A circuit breaker's contact carrier swings through 20 degrees on two short pivots, one fixed in each of its side arms, so 3,000 are needed a year. Counted outwards from the arm's inner face, the arm is 3 mm thick with an 8 mm hole, a bronze bush of 8 mm bore runs from 3.3 to 13.5 mm, and the blind seat behind it ends at 14.1 mm. A short-circuit loads each pivot sideways with 1.6 kN, and nothing may pass through to the outside, because the carrier is live.

A steel shaft from seat to seat could be fitted, but with the arms and the steel crossbar that joins them it would close an iron ring round the contacts' alternating current and heat up, so each arm gets a stub. Its shank is 7.9 mm, which leaves 0.1 mm of play in the bush, and 13.5 mm long: it fills the bush and stops 0.6 mm before the seat's floor. A 0.5 mm chamfer leads it in when the side wall is pushed on.

A head of 12 mm diameter and 2 mm thickness rests on the arm's inner face. It sets how far the pin stands out and adds a flat ring to the brazed joint, which would otherwise have only 3 mm of hole.

The load acts about 5.4 mm outside the arm, at the middle of the bush. Bending there is 1,600 × 5.4 / (π × 7.9³ / 32) = 179 MPa, half the yield of S355, and this steel brazes well. The pin is round throughout, so it is turned from bar and parted off behind the head. It is zinc plated together with the carrier.

CAD program (CadQuery, mm):

```python
"""Pivot pin."""

import cadquery as cq

PIN_D = 7.9
PIN_CHAMFER = 0.5
CHEEK_X = 62
BUSH_L = 8
PIVOT_HEAD_D = 12
PIVOT_HEAD_T = 2
ARM_X = 56.5
PIVOT_L = CHEEK_X + BUSH_L - ARM_X

result = (
    cq.Workplane("XY")
    .circle(PIVOT_HEAD_D / 2)
    .extrude(-PIVOT_HEAD_T)
    .faces(">Z")
    .workplane()
    .circle(PIN_D / 2)
    .extrude(PIVOT_L)
    .faces(">Z")
    .edges()
    .chamfer(PIN_CHAMFER)
)
```
